Job: couple a small boat's propeller to its motor shaft, under fresh water. Datum is the front of the motor's boss.

The shaft is 4.97 mm in diameter and ends at 18 mm. From 5 mm on it has a flat, 2 mm from its centre. The propeller's nylon hub starts at 23 mm and is 14 mm long and 18 mm in diameter, with a 6.3 mm bore. Its inner face has a cross slot 2.3 mm wide, 4 mm deep and 13 mm long for a drive pin. An M5 washer and lock nut hold it from behind.

Torque reaches 0.2 N m and thrust 30 N, both in either direction. The propeller must come off without disturbing the shaft joint. Quantity: 80 a year.

Everything here is round and must run true, so it is turned from 316 stainless bar, which also stands the water.

The body is 12 mm in diameter and 20 mm long, and starts 3 mm clear of the boss. Its 5 mm bore is 16 mm deep for the 15 mm of shaft that enters. An M3 set screw, 7 mm in, bears on the flat; whether it holds 0.2 N m and 30 N both ways is to be tested.

A 6 mm seat centres the hub. It is 13 mm long, 1 mm less than the hub, so the nut clamps the hub and not the seat's end. A 2 mm pin in a 1.98 mm cross hole drives through the hub's slot, which keeps torque off the nut in both directions. At the seat's surface each side of the pin carries 0.2 / 0.006 = 33 N, or 11 MPa in shear. The M5 stud follows a 3.8 mm thread relief.

The part in FreeCAD (millimetres):

```python
"""Shaft adapter. Its motor end lies at z = 0, 3 mm in front of the motor's boss; z runs toward the propeller."""

import FreeCAD as App
import Part
from FreeCAD import Vector

ADAPTER_D = 12
ADAPTER_L = 20
ADAPTER_BORE = 5
ADAPTER_DEPTH = 16
SEAT_D, SEAT_L, RELIEF_D, RELIEF_W, STUD_D, STUD_L, ADAPTER_CHAMFER = 6, 13, 3.8, 1.85, 5, 23, 0.5
SET_SCREW_Z = 7
PIN_HOLE = 1.98
PIN_Z = 22.5

c, seat, end = ADAPTER_CHAMFER, ADAPTER_L + SEAT_L, ADAPTER_L + STUD_L
points = [(0, ADAPTER_DEPTH + 0.3 * ADAPTER_BORE), (ADAPTER_BORE / 2, ADAPTER_DEPTH), (ADAPTER_BORE / 2, c), (ADAPTER_BORE / 2 + c, 0), (ADAPTER_D / 2 - c, 0), (ADAPTER_D / 2, c),
          (ADAPTER_D / 2, ADAPTER_L - c), (ADAPTER_D / 2 - c, ADAPTER_L), (SEAT_D / 2, ADAPTER_L), (SEAT_D / 2, seat - c), (SEAT_D / 2 - c, seat), (RELIEF_D / 2, seat),
          (RELIEF_D / 2, seat + RELIEF_W), (STUD_D / 2, seat + RELIEF_W), (STUD_D / 2, end - c), (STUD_D / 2 - c, end), (0, end)]
profile = Part.Face(Part.makePolygon([Vector(x, 0, z) for x, z in points + points[:1]]))
adapter = profile.revolve(Vector(0, 0, 0), Vector(0, 0, 1), 360)

set_screw = Part.makeCylinder(3 / 2, ADAPTER_D, Vector(0, 0, SET_SCREW_Z), Vector(0, 1, 0))  # M3, onto the shaft's flat
pin = Part.makeCylinder(PIN_HOLE / 2, 2 * ADAPTER_D, Vector(0, -ADAPTER_D, PIN_Z), Vector(0, 1, 0))
adapter = adapter.cut(set_screw).cut(pin)

result = adapter
Part.show(result)
```
